A lift cylinder stands upright in a forklift's mast and needs steadying near its top.

- Cylinder: 70 mm outside. Its axis is the datum.
- Shelf: a 25 mm steel plate starts 36 behind the axis. Its top is free for 55 to each side and can be welded to.
- Strap: a bought M8 U-bolt for a 70 mm tube, legs 78 apart, lying level 22 above the shelf. Its legs point rearward and end 57 behind the axis.
- A chain anchor stands 80 to one side of the axis, with its front 59 behind it.
- Load: about 0.7 kN sideways, 2% of the cylinder's 35 kN thrust.
- The cylinder must come out for new seals.
- Two in each truck, 80 a year.

The U-bolt has to pull the cylinder against something fixed to the shelf. An upright plate does it, its front face touching the tube 35 mm behind the axis and its foot welded to the shelf. Undoing two nuts frees the cylinder.

I laser-cut it from 12 mm S355, 100 wide and 38 high. Two 9 mm holes, 78 apart and 22 above the shelf, take the U-bolt's legs and leave 6.5 mm of steel outside each. Plate and M8 nuts end about 54 mm behind the axis, short of the chain anchor.

The load is small: 0.7 kN at 22 mm bends the 100 x 12 foot to about 6 MPa. The plate gives by less than 0.01 mm there, so the cylinder stays where it is clamped. The upper corners are rounded to 6 mm.

CAD program (build123d, mm):

```python
"""Clamp tab.

x = 0 is the front face, 35 behind the cylinder's axis, and +x points rearward; z = 0 is the level of the holes, 22 above the shelf.
"""

import math
from build123d import *

PASS = {3: 3.4, 4: 4.5, 5: 5.5, 6: 6.6, 8: 9, 10: 11, 12: 13.5, 16: 17.5, 20: 22}


def grid(us, vs):
    return [(u, v) for u in us for v in vs]


def both(size, middle=0):
    return (middle - size, middle + size)


BARREL_OD = 70
CLAMP_HALF = BARREL_OD / 2 + 4
CLAMP_T = 12
WAY = {"X": Vector(1, 0, 0), "Y": Vector(0, 1, 0), "Z": Vector(0, 0, 1)}
CUT = Mode.SUBTRACT


def point(axis, at, level):
    return Vector({"X": (level, *at), "Y": (at[0], level, at[1]), "Z": (*at, level)}[axis])


def outline(axis, corners, level=0):
    """A face through corners (u, v); a third number rounds that corner."""
    spots, runs = [point(axis, c[:2], level) for c in corners], []
    for k, corner in enumerate(corners):
        here = spots[k]
        if len(corner) < 3 or not corner[2]:
            runs.append([here])
            continue
        back, on = (spots[k - 1] - here).normalized(), (spots[(k + 1) % len(spots)] - here).normalized()
        half = math.acos(back.dot(on)) / 2
        tangent, rise = corner[2] / math.tan(half), corner[2] / math.sin(half) - corner[2]
        runs.append([here + back * tangent, here + (back + on).normalized() * rise, here + on * tangent])
    edges = []
    for run, following in zip(runs, runs[1:] + runs[:1]):
        if len(run) == 3:
            edges.append(Edge.make_three_point_arc(*run))
        if (following[0] - run[-1]).length > 1e-6:
            edges.append(Edge.make_line(run[-1], following[0]))
    return Face(Wire(edges))


def prism(axis, corners, start, end, mode=Mode.ADD):
    extrude(outline(axis, corners, start), amount=end - start, dir=WAY[axis], mode=mode)


def boss(axis, diameter, start, end, at=((0, 0),), mode=Mode.ADD):
    with Locations(*[Plane(point(axis, p, (start + end) / 2), z_dir=WAY[axis]).location for p in at]):
        Cylinder(diameter / 2, abs(end - start), mode=mode)


def hole(axis, diameter, start, end, at=((0, 0),)):
    boss(axis, diameter, start, end, at, CUT)


with BuildPart() as tab:
    prism("X", [(-50, -22), (50, -22), (50, 16, 6), (-50, 16, 6)], 0, CLAMP_T)
    hole("X", PASS[8], 0, CLAMP_T, grid(both(CLAMP_HALF), [0]))

result = tab.part
```
